- The touching face of a 100 A, 690 V switch: two of these meet at every break.
- One of each pair is resistance-welded to a fixed copper strip 9.2 wide, the other to a moving copper bridge. The bridge is 7.6 wide at the tip's centre and ends 3 mm beyond it.
- Tips meet squarely, pressed together with about 9.5 N. When new, they touch 1.1 mm before the drive's stroke ends; a spring behind the bridge takes up the rest, and wear of both tips uses it up.
- They must close onto 2.1 kA peak without welding fast, and survive arcs when opening under load.
- Steel arc plates stand around them: stay within 4 mm of the tip's axis.
- 720,000 a year, so material is a real cost.

Bare copper would oxidise and weld under the arc, so only the touching spot is made of silver-nickel, which conducts well and resists sticking. At this quantity I press it from powder and sinter it to shape, with almost no silver wasted.

It is a plain disc, 5 across and 1 thick. A round tip needs no turning to position at the welder. At 5 mm it stays on the bridge, with 0.5 mm left before the bridge's end, and passes 100 A at about 5 A/mm². Of the full millimetre, arcs may eat about half: the two tips share 1.1 mm of spare stroke, so once each has lost 0.55 mm they no longer touch. The rest keeps the arc off the weld and the copper.

The back is flat for welding. The front edge has a 0.3 chamfer, so no sharp rim draws the arc, and the shape presses straight out of the die without undercuts. The same disc serves both sides of the break.

CAD program (build123d, mm):

```python
"""Contact tip."""

from math import radians, tan
from build123d import *

TIP_D = 5
TIP_T = 1


def post(d, z0, z1, draft=0, mode=Mode.ADD):
    """A round boss or hole, d across at z0 and narrowing toward z1."""
    size = dict(height=abs(z1 - z0), rotation=(180 * (z1 < z0), 0, 0), mode=mode)
    with Locations((0, 0, (z0 + z1) / 2)):
        if draft:
            Cone(d / 2, d / 2 - size["height"] * tan(radians(draft)), **size)
        else:
            Cylinder(d / 2, **size)


with BuildPart() as tip:
    post(TIP_D, 0, TIP_T)
    chamfer(tip.edges().sort_by(Axis.Z)[-1], 0.3)

result = tip.part
```
